- Closes the dirty-water well of a robot's tank; pulled out by hand for emptying.
- Datum: tank's top face, at the middle of the well's front edge; y to the rear.
- Well: 284 mm wide, 141 long, corner radii 25 front and 75 rear; its wall strays by 0.8 mm a side.
- A rubber lip seal, with a slot 1.8 mm wide and 5 deep, grips the lid's lower edge and needs 6 mm beside the well's wall.
- Two bellows with 53 mm lips press from above at (±72, 43), round 26 mm air passages. Free, they hang to z 1, with the edges of their lips turned up by 2.5 mm, and want about 4 mm of squeeze. The tank slides in under them, front first.
- Three 44 mm cages hang below, at (±72, 43) and (0, 61), each on two screws 58 mm apart.
- Finger recesses in the tank begin 99 mm from (±78, 49), 56° rearward of sideways.
- Ceiling at z 11.5. Suction 7 kPa. 2,000 a year.

Suction pulls the lid down with about 37,400 mm² x 0.007 N/mm² = 260 N, so it is made as a ribbed plug that the vacuum seats harder. ABS, injection moulded, gives the cage spigots, ribs and seal edge in one shot.

The 2.5 mm plate stands on a rim that laps the tank's top by 11 mm. Below it a 2 mm wall, 6 mm inside the well, reaches 14 mm down into it and holds the seal. Four ribs, 15 mm deep, run front to rear between and beside the cages. An inner one carries 0.5 N/mm over the well's 141 mm, and the rim bears it at points 158 mm apart. That makes 1.55 N·m on a section of about 128 mm³: 12 MPa.

The plate's top lies at z 5.5, which squeezes the bellows by 4.5 mm. A ramp 230 mm wide along the front edge starts at z 1.2, under the upturned edges of their free lips, and lifts them as the tank goes in. Two ears reach 13 mm over the finger recesses, to pull the lid by.

The model, in build123d:

```python
"""Tank lid. Is pushed into the dirty-water well, and carries the strainer and two float cages. Ribs bear the vacuum.

Drawn where it sits in the robot: the brief's datum lies at (0, 29, 420).
"""

import math
from build123d import *

UP = (0, 0, 1)
DOWN = (0, 0, -1)
LEFT = (1, 0, 0)
REAR = (0, 1, 0)
SIDES = (-1, 1)  # right, left
DRAFT = math.tan(math.radians(1))
THIN_ROOT_R = 1.2
PILOT = {2.9: 2.3, 3.5: 2.8}  # hole for each tapping screw
CORNER = 78
TANK_TOP = 420
SUMP_HALF = 142
SUMP_Y = (29, 170)
SUMP_R = (25, 75)
RECESS_TURN = 56
HOLD_TURN = 25
LATCH_TURN = 15
TANK_LID_Z, TANK_LID_T, TANK_LID_LAP, TANK_LID_RAMP, TANK_LID_EAR = 423, 2.5, 11, 8, (36, 112)  # it stands on its rim; two ears reach over the finger recesses
TANK_LID_PLUG, TANK_LID_PLAY, TANK_LID_RIBS, TANK_LID_RIB_H, TANK_LID_RAMP_HALF = 17, 6, (-112, -32, 32, 112), 15, 115
GASKET_GRIP = 5
CAGE_D = 44
CAGE_SPIGOT = 8
CAGE_PCD = 58
DIRTY_PORT = (-72, 72)
AIR_PORT = (72, 72)
FULL_AT = (0, 90)
PORT_D = 26


def at(origin, z=UP, x=None):
    """A place whose z axis points the given way."""
    return Plane(origin, x_dir=x or (REAR if abs(Vector(z).normalized().X) > 0.9 else LEFT), z_dir=z).location


def spots(points, z, way=UP):
    return [at((x, y, z), way) for x, y in points]


def symmetric(*points):
    """An outline from its half at +x."""
    return [*points, *[(-x, *rest) for x, *rest in points[::-1]]]


def rectangle(w, h, r):
    return symmetric((w / 2, -h / 2, r), (w / 2, h / 2, r))


def outline(points):
    """A flat face from corners (x, y) or (x, y, radius)."""
    corners, edges = [], []
    for before, (x, y, *r), after in zip([points[-1], *points], points, [*points[1:], points[0]]):
        p = Vector(x, y)
        a, b = (Vector(*before[:2]) - p).normalized(), (Vector(*after[:2]) - p).normalized()
        half = math.radians(a.get_angle(b)) / 2
        corners.append((p + a * (r[0] / math.tan(half)), p + (a + b).normalized() * (r[0] / math.sin(half) - r[0]), p + b * (r[0] / math.tan(half))) if r and r[0] > 0 else (p,))
    for corner, following in zip(corners, [*corners[1:], corners[0]]):
        if len(corner) == 3:
            edges.append(Edge.make_three_point_arc(*corner))
        if (following[0] - corner[-1]).length > 1e-6:
            edges.append(Edge.make_line(corner[-1], following[0]))
    return Face(Wire(edges))


def moved_corners(points, by):
    """The corners of a line moved to its left, and the way that it turns at each."""
    for before, point, after in zip([points[-1], *points], points, [*points[1:], points[0]]):
        p = Vector(*point[:2])
        a, b = (p - Vector(*before[:2])).normalized(), (Vector(*after[:2]) - p).normalized()
        q = p + Vector(-a.Y - b.Y, a.X + b.X) * (by / (1 + a.dot(b)))
        yield q.X, q.Y, math.copysign(1, a.cross(b).Z)


def grown(points, by):
    """An outline moved outward."""
    hand = math.copysign(1, sum(a[0] * b[1] - b[0] * a[1] for a, b in zip(points, [*points[1:], points[0]])))
    return [(x, y, *[r + by * hand * turn for r in point[2:]]) for (x, y, turn), point in zip(moved_corners(points, -by * hand), points)]


def level(on, z):
    """A plane or a place, moved so far along its z axis."""
    return (on.location if isinstance(on, Plane) else on) * Pos(0, 0, z)


def tapered(points, *rows, on=Plane.XY):
    """A solid through an outline that is grown by so much at each height: rows of (growth, height)."""
    return loft([level(on, z) * outline(grown(points, by)) for by, z in rows], ruled=True, mode=Mode.PRIVATE).solid()


def prism(points, z0, z1, on=Plane.XY):
    way = level(on, z1).position - level(on, z0).position
    return extrude(level(on, z0) * outline(points), amount=way.length, dir=way.normalized(), mode=Mode.PRIVATE).solid()


def rod(d, z0, z1, on=Location(), draft=0):
    """A cylinder from z0 to z1 of a place; with draft it narrows toward z1."""
    base = Plane((0, 0, z0), z_dir=(0, 0, z1 - z0))
    return on * (Solid.make_cone(d / 2, d / 2 - draft * abs(z1 - z0), abs(z1 - z0), base) if draft else Solid.make_cylinder(d / 2, abs(z1 - z0), base))


def rounded(solid, r, end):
    """A solid with the edges of its bottom (0) or its top (-1) rounded."""
    return solid.fillet(r, solid.edges().group_by(Axis.Z)[end])


def new_edges_at(builder, z):
    """The level edges that the last feature made at a height, such as the root of a wall."""
    return builder.edges(Select.LAST).filter_by(lambda edge: all(abs((edge @ u).Z - z) < 0.01 for u in (0, 0.5, 1)))


def cut(*solids):
    add(list(solids), mode=Mode.SUBTRACT)


def holes(places, d, z0=1, z1=-12):
    """Holes along the z axis of each place."""
    cut(*[rod(d, z0, z1, place) for place in places])


def bosses(places, d, z0, z1):
    """Drafted bosses that grow from z0 to z1 of each place."""
    add([rod(d, z0, z1, place, DRAFT) for place in places])


LATCH_PLACES, RECESS_PLACES, HOLD_PLACES = [[Pos(side * CORNER, CORNER, 0) * Rot(0, 0, 90 - side * (90 - turn)) for side in SIDES] for turn in (LATCH_TURN, RECESS_TURN, HOLD_TURN)]
CAGE_SCREWS = spots([(x, y + side * CAGE_PCD / 2) for x, y in (DIRTY_PORT, AIR_PORT, FULL_AT) for side in SIDES], TANK_LID_Z - CAGE_SPIGOT - 2, DOWN)


def sump_outline():
    return symmetric((SUMP_HALF, SUMP_Y[0], SUMP_R[0]), (SUMP_HALF, SUMP_Y[1], SUMP_R[1]))


def tank_lid_ears(z0, z1):
    wide, reach = TANK_LID_EAR
    return [prism(rectangle(30, wide, 6), z0, z1, place * Pos(reach - 15, 0, 0)) for place in RECESS_PLACES]


cages, top, front = spots([DIRTY_PORT, AIR_PORT, FULL_AT], TANK_LID_Z), TANK_LID_Z + TANK_LID_T, SUMP_Y[0] - TANK_LID_LAP
half, foot = TANK_LID_RAMP_HALF, TANK_LID_Z - TANK_LID_PLUG
rib = lambda x: prism([(x + dx, z) for dx, z in symmetric((0.9, TANK_LID_Z), (0.65, TANK_LID_Z - TANK_LID_RIB_H))], 0, -200, Plane.XZ)
ramp = [(front + 1, top), (front, top), (front - TANK_LID_RAMP, TANK_TOP + 1.2), (front - TANK_LID_RAMP, TANK_TOP), (front - TANK_LID_RAMP / 2, TANK_TOP), (front + 1, TANK_LID_Z)]
with BuildPart() as lid:
    add(tapered(sump_outline(), (TANK_LID_LAP + 0.1, TANK_TOP), (TANK_LID_LAP, top)))
    cut(tapered(sump_outline(), (TANK_LID_LAP - TANK_LID_T + 0.1, TANK_TOP), (TANK_LID_LAP - TANK_LID_T, TANK_LID_Z)))
    add(prism(ramp, -half, half, Plane.YZ))
    add(tank_lid_ears(TANK_LID_Z, top))
    add(tapered(sump_outline(), (0.3 - TANK_LID_PLAY, TANK_LID_Z), (-TANK_LID_PLAY, foot)))
    fillet(new_edges_at(lid, TANK_LID_Z), THIN_ROOT_R)
    cut(rounded(tapered(sump_outline(), (-TANK_LID_PLAY - 2.2, TANK_LID_Z), (-TANK_LID_PLAY - 2, foot)), THIN_ROOT_R, -1))
    inside = prism(grown(sump_outline(), -TANK_LID_PLAY - 1), foot + GASKET_GRIP + 1, top).fuse(tapered(sump_outline(), (-TANK_LID_PLAY - 6, foot), (-TANK_LID_PLAY - 4, foot + GASKET_GRIP + 1)))
    add([rib(x) & inside for x in TANK_LID_RIBS])
    add([rod(CAGE_D - 0.4, 0, -CAGE_SPIGOT, place, DRAFT / 2) for place in cages])
    fillet(new_edges_at(lid, TANK_LID_Z), THIN_ROOT_R)
    cut(*[rounded(rod(CAGE_D - 4.6, -CAGE_SPIGOT, 0, place, DRAFT), THIN_ROOT_R, -1) for place in cages])
    bosses(CAGE_SCREWS, 6.3, -CAGE_SPIGOT - 2, -2)
    holes(CAGE_SCREWS, PILOT[2.9], 0, -CAGE_SPIGOT - 2.6)
    holes(cages[:2], PORT_D, 4, -1)

result = lid.part
```
